A small indoor quadcopter hangs on four ducted propellers. This is the one that turns anticlockwise seen from above; 400,000 are needed a year.

- Motor: plain 0.8 mm shaft, standing 4.5 mm out of a flat front face. A fixed bearing tube, 2.2 mm across, stands 0.5 mm out round it.
- Ring: inner radius 15.9 mm at 1.7 mm above the motor's face, widening upward to a lip 5 mm above the face.
- Lift: 5.2 g in hover and at least 9.4 g at full throttle, where the motor gives 0.5 mN m at 33,000 rpm.
- Extremes: 50,000 rpm unloaded; 1.6 mN m at a stall.
- The owner must be able to prise it off and press on a new one.
- It hits furniture often.
- The moulding press reaches 150 MPa.

Thin blades that survive knocks call for a tough plastic that flows well, so I injection mould PA6. Four blades reach 15.1 mm radius and clear the ring by at least 0.8 mm. Their pitch stays near 30 mm over the outer half, for which I estimate 11 g at 33,000 rpm. They thin from 0.7 mm at the root to 0.5 mm at the tip. At 50,000 rpm the tip runs at 79 m/s, and a uniform blade's root would see 1,130 x 79² / 2 = 3.5 MPa, which is small.

The hub is hollow, with a central boss. Its blind bore guides the shaft at 0.81 mm, then grips over the last 1.6 mm at 0.75 ±0.03 mm. The shaft stops on the bore's floor, which sets the hub 0.5 mm above the motor's face; the boss is recessed another 0.5 mm to clear the bearing tube. The loosest bore grips by only 0.02 mm, so its hold at a stall must be tested.

CAD program (CadQuery, mm):

```python
"""Propeller CCW. Its z = 0 is the hub's lower edge, 0.5 mm above the motor's face.
SEAT_Z, HUB_Z and MOTOR_Z are heights above the ground on which the craft stands."""

import math
import cadquery as cq

DRAFT = 0.6
SEAT_Z = 3.3
HUB_Z, HUB_D, HUB_HEIGHT = 18.8, 6.3, 7.5
HUB_WALL, HUB_WAIST = 0.75, 2.5  # widest at the waist, for draft
HUB_FLAT = 1.6
BOSS_D, BOSS_RECESS = 2.2, 0.5
PROP_BORE, BORE_LEAD_IN = 0.81, 0.15  # a blind bore guides the plain 0.8 mm shaft, whose tip stops on its floor
PROP_GRIP = 0.75
GRIP_LENGTH = 1.6
HUB_HOLE, HUB_HOLE_DEPTH = 0.8, 2.7  # in the dome; it cores out the boss
BLADES = 4
TRAILING_Y = -1.65  # the trailing edge is straight
BLADE_ROWS = [  # along the blade: x, leading edge y and z, trailing edge z
    (1, 1.6, 5.1, 0.7), (3, 2.7, 5.3, 0.85), (5, 3.5, 5.15, 1.05), (7, 3.85, 4.8, 1.25),
    (9, 3.65, 4.3, 1.45), (11, 3.1, 3.8, 1.65), (13, 2.4, 3.4, 1.85), (15, 1.65, 3.1, 2),
]
ROOT_THICKNESS, TIP_THICKNESS, CAMBER = 0.7, 0.5, 0.06  # the tip is as thin as the mould fills
NOSE_LENGTH, TAIL_LENGTH, TRAILING_EDGE = 0.6, 0.8, 0.1  # each section runs out from the tip's thickness to a round nose and a wedge behind
MOTOR_L = 15
MOTOR_Z = SEAT_Z + MOTOR_L
SHAFT_OUT = 4.5


def lean(height, angle=DRAFT):
    return height * math.tan(math.radians(angle))


def camber_line(row):
    """Trailing edge, crest and leading edge of a blade section, as (y, z), and the unit vector square to its chord."""
    _, lead_y, lead_z, trail_z = row
    trail, lead = cq.Vector(TRAILING_Y, trail_z), cq.Vector(lead_y, lead_z)
    chord = lead - trail
    up = cq.Vector(-chord.y, chord.x).normalized()
    return trail, (trail + lead) * 0.5 + up * (CAMBER * chord.Length), lead, up


def blade():
    """A cambered blade that thins toward its tip and its edges."""
    sections = []
    for row in BLADE_ROWS:
        trail, crest, lead, up = camber_line(row)
        thickness = ROOT_THICKNESS + (TIP_THICKNESS - ROOT_THICKNESS) * (row[0] / BLADE_ROWS[-1][0]) ** 2
        ahead, behind = ((edge - crest - up * (0.7 * CAMBER * (lead - trail).Length)).normalized() for edge in (lead, trail))
        nose, tail = lead - ahead * NOSE_LENGTH, trail - behind * TAIL_LENGTH
        nose_side = cq.Vector(-ahead.y, ahead.x) * (TIP_THICKNESS / 2)
        tail_side = cq.Vector(behind.y, -behind.x) * (TIP_THICKNESS / 2)
        land, half = cq.Vector(0, TRAILING_EDGE / 2), up * (thickness / 2)
        start, upper, lower = tail - tail_side, trail + land, trail - land
        section = (
            cq.Workplane("YZ", origin=(row[0], 0, 0))
            .moveTo(start.x, start.y)
            .threePointArc(crest - half, nose - nose_side)
            .bezier(
                [
                    lead + ahead * (NOSE_LENGTH / 3) - nose_side * 0.8,
                    lead + ahead * (NOSE_LENGTH / 3) + nose_side * 0.8,
                    nose + nose_side,
                ],
                includeCurrent=True,
            )
            .threePointArc(crest + half, tail + tail_side)
            .lineTo(upper.x, upper.y)
            .lineTo(lower.x, lower.y)
            .close()
        )
        sections.append(section.val())
    return cq.Workplane(obj=cq.Solid.makeLoft(sections))


def hub_room():
    """The ring that is cored out round the boss, and the bore."""
    r, boss = HUB_D / 2 - HUB_WALL, BOSS_D / 2
    shoulder, crown = (r - lean(4.5, 1), 4.5), (boss + lean(6, 1), HUB_HEIGHT - 1.1)
    floor = MOTOR_Z + SHAFT_OUT - HUB_Z
    return (
        cq.Workplane("XZ")
        .moveTo(*shoulder)
        .radiusArc(crown, -r)
        .polyline(
            [
                (boss, BOSS_RECESS),
                (PROP_BORE / 2 + BORE_LEAD_IN, BOSS_RECESS),
                (PROP_BORE / 2, BOSS_RECESS + 2 * BORE_LEAD_IN),
                (PROP_BORE / 2, floor - GRIP_LENGTH - BORE_LEAD_IN),
                (PROP_GRIP / 2, floor - GRIP_LENGTH),
                (PROP_GRIP / 2, floor),
                (0, floor),
                (0, -1),
                (r, -1),
                (r, 0),
            ],
            includeCurrent=True,
        )
        .close()
        .revolve(360, (0, 0, 0), (0, 1, 0))
    )


def make_propeller_ccw():
    r = HUB_D / 2
    dome = HUB_HEIGHT - r + 0.2
    propeller = (
        cq.Workplane("XZ")
        .moveTo(0, 0)
        .lineTo(r - lean(HUB_WAIST), 0)
        .lineTo(r, HUB_WAIST)
        .lineTo(r - lean(dome - HUB_WAIST), dome)
        .tangentArcPoint((HUB_FLAT / 2, HUB_HEIGHT), relative=False)
        .lineTo(0, HUB_HEIGHT)
        .close()
        .revolve(360, (0, 0, 0), (0, 1, 0))
    )
    vane = blade()
    for i in range(BLADES):
        propeller = propeller.union(vane.rotate((0, 0, 0), (0, 0, 1), i * 360 / BLADES))
    hole = cq.Workplane("XY", origin=(0, 0, HUB_HEIGHT)).circle(HUB_HOLE / 2).extrude(-HUB_HOLE_DEPTH)
    return propeller.cut(hub_room()).cut(hole)


result = make_propeller_ccw()
```
